- Main member of a lifting link, 1,500 between shoulder pin and elbow pin. Distances below are from the shoulder pin's axis.
- End pieces with flat faces meet it at 53 and at 1,447. They are made to suit its section, and the pivot bores are finished last.
- A pair of lever plates holds it from the shoulder to 385; a cylinder lifts the link through them.
- Load at the elbow with the link level: 5.2 kN down, and along the link anything from a pull of 23 kN to a push of 16 kN, as the load swings round. Tilted by up to 36 degrees, the link bends less, but the pull reaches 31 kN. With the load out to one side, the link also takes up to 4.5 kN m of twist.
- A parallel tube, 140 in diameter, comes as near as 170 between centres.
- Air hoses of 8, 6 and 6 run inside from the shoulder and leave downward at 513, through a guide 30 in diameter.
- Indoors; 60 a year.

The hoses want a hollow section, and a round tube needs no turning into place against its end pieces. I take 140 x 5 in S355, which leaves 30 to the parallel tube at the closest.

The worst case is the level link, where the levers end: 5.2 kN x 1.115 m = 5.8 kN m, over a section modulus of 69 cm³, or 84 MPa. The pull adds 11. With the load to one side, twist adds 33 of shear instead, and together they count as about 100. From there to the elbow the tube bends about 2.4 mm, which the operator won't notice.

The guide's hole goes through the lower wall only, where bending presses with 74 MPa. The push adds 8, and the hole's edge sees about three times the sum, 246. With the twist in place of the push it is about 270, against a yield of 355.

So the part is a tube sawn to 1,394 with one drilled hole. Its length needs no fine tolerance, as the pivot bores come last.

The model, in OpenSCAD:

```openscad
// Upper tube.

$fn = 192;

LINK = 1500;
TUBE_D = 140;
HUB_D = 90;
TUBE_WALL = 5;
END_T = 25;
END_SEAT = 17;
TUBE_START = HUB_D / 2 + END_T - END_SEAT;
GUIDE_X = 513;
GUIDE_D = 30;
eps = 0.01;

TUBE_L = LINK - 2 * TUBE_START;

module guide_hole() {
    translate([GUIDE_X, 0, -TUBE_D / 2 - eps])
        cylinder(d = GUIDE_D, h = 2 * TUBE_WALL + eps);
}

// Along X, from the shoulder pin's axis.
module link_tube() {
    translate([TUBE_START, 0, 0])
        rotate([90, 0, 90])
            linear_extrude(TUBE_L)
                difference() {
                    circle(d = TUBE_D);
                    circle(r = TUBE_D / 2 - TUBE_WALL);
                }
}

difference() {
    link_tube();
    guide_hole();
}
```
